- Line or neutral pin of a 16 A industrial plug (IEC 60309-2). It must be rewireable with a screwdriver.
- Datum: the floor of the plug's shroud; forward is toward the socket.
- Socket: needs a 5 mm round pin reaching 37 mm forward.
- Plastic carrier: a 4.9 mm hole through the floor and a 9 mm boss that ends at -9. The pin goes in from behind.
- A plate closes the space behind at -22, with a 6.4 mm hole on the pin's axis for the core. Room round the axis there: 5.5 mm radius, open outward for a screwdriver.
- Core: 2.5 mm2 in a 2.2 mm ferrule, held by an M3 screw from the side.
- The socket pushes and pulls the pin with up to 50 N.
- 40,000 a year; damp air.

A thin shank with a thick end is a headed form. Turning it from 9.5 mm bar would cut most of the shank's metal away, so at 40,000 a year it is cold headed from 7.5 mm wire, thinned for the shank and upset for the head. C260 brass is ductile enough for that, and nickel protects it in damp air.

- **Shank:** 5 mm gives 19.6 mm2, or 0.8 A/mm2 at 16 A. The tip tapers to lead into the socket.
- **Head:** 9.5 mm across and 13 long, it fills the space between boss and plate. Pulling bears on the boss, 50 N on 44 mm2 or 1.1 MPa; pushing bears on the plate. The light press fit in the floor only keeps the pin in place during assembly.
- **Core:** a 3.5 mm bore, 9 deep, takes the ferrule. The M3 hole meets it halfway along. The head's wall is 3 mm there, which gives six turns of thread.

Drilling and tapping follow the heading.

The model, in build123d:

```python
"""Live pin."""

from build123d import *

SHROUD_L = 37
LIVE_D = 5
PIN_SEAT, PIN_END, PIN_HEAD, PIN_WIRE, PIN_WIRE_L, PIN_SCREW = -9, -22, 9.5, 3.5, 9, -17.5
ADD = Mode.ADD
CUT = Mode.SUBTRACT
STANDING = (Align.CENTER, Align.CENTER, Align.MIN)


def turned(*points, mode=ADD):
    """Revolves a profile of (diameter, z) about z."""
    revolve(Face(Wire.make_polygon([(d / 2, 0, z) for d, z in points])), Axis.Z, mode=mode)


def pin_profile(d):
    return [(0, SHROUD_L), (d - 2.4, SHROUD_L), (d - 0.8, SHROUD_L - 0.7), (d, SHROUD_L - 2), (d, PIN_SEAT), (PIN_HEAD, PIN_SEAT),
            (PIN_HEAD, PIN_END), (PIN_WIRE, PIN_END), (PIN_WIRE, PIN_END + PIN_WIRE_L), (0, PIN_END + PIN_WIRE_L)]


d = LIVE_D

with BuildPart() as contact:
    turned(*pin_profile(d))
    with Locations((0, 0, PIN_SCREW)):
        Cylinder(1.5, PIN_HEAD, rotation=(0, 90, 0), align=STANDING, mode=CUT)  # M3

result = contact.part
```
